Between neighbouring legs of a router's bed, low down on the right-hand side, runs a member that keeps the legs from spreading or racking.

Requirements:
- The legs are steel tubes 200 mm square with 5 mm walls, and their facing sides are 1520 mm apart.
- The member's top is 230 mm above the floor, since a cover panel begins 2 mm higher.
- It must leave at least 100 mm free above the floor for cleaning, and must not stand out past the legs' outer faces.
- It passes 1.2 kN along its length when the gantry starts or brakes hardest, and bears a person's foot, 1 kN, at mid-length.
- No cables or trays hang on it.
- Quantity: 300 a year.

Stepping on the middle is the hard case, not the push from the legs. Taken as pin-ended, 1 kN gives 1000 x 1520/4 = 380,000 N mm. A square tube of 80 x 80 x 6 has a section modulus of about 37,300 mm³ with its rounded corners, so the stress is 10 MPa.

The tube is S235, like most structural stock, and welds directly to the legs. Its 6 mm wall is close to their 5 mm, so a fillet heats both sides alike. With its top at 230 mm, the underside is 150 mm above the floor.

It is sawn square to 1520 mm, the gap between the legs. Nothing is fastened to it, so it needs no holes for screws. Its one hole is a vent, 8 mm through the lower wall, 50 mm from one end. Without it, welding all round both ends would seal the tube. When the bed is then stress relieved at about 600 °C, the air shut inside would reach about three times its pressure, and trapped damp far more, which can burst a weld. After saw and drill come only welding, stress relief and powder coat. A flat bar would carry the pull, but it would buckle more easily under the push and bend under a foot.

CAD program (build123d, mm):

```python
"""Right tie."""

from typing import NamedTuple
from build123d import *

class Tube(NamedTuple):
    wide: float
    high: float
    wall: float

    @property
    def radius(self):
        return 2 * self.wall


BED_LENGTH = 3640
WALL = 6  # of the tie
LEG_TUBE = Tube(200, 200, 5)
SIDE_TIE = Tube(80, 80, WALL)
LEG_PITCH = (BED_LENGTH - LEG_TUBE.wide) / 2
BAY = LEG_PITCH - LEG_TUBE.wide
TIE_VENT, TIE_VENT_IN = 8, 50  # across; from the end. The welds seal the tube, and stress relief heats the air in it


def hollow_section(tube, length, plane):
    """A length of rectangular tube about its middle."""
    with BuildSketch(plane) as section:
        RectangleRounded(tube.wide, tube.high, tube.radius)
        RectangleRounded(tube.wide - 2 * tube.wall, tube.high - 2 * tube.wall, tube.radius - tube.wall, mode=Mode.SUBTRACT)
    extrude(section.sketch, amount=length / 2, both=True)


with BuildPart() as piece:
    hollow_section(SIDE_TIE, BAY, Plane.YZ)
    with Locations((BAY / 2 - TIE_VENT_IN, 0, (WALL - SIDE_TIE.high) / 2)):  # through the lower wall only
        Cylinder(TIE_VENT / 2, 2 * WALL, mode=Mode.SUBTRACT)

result = piece.part
```
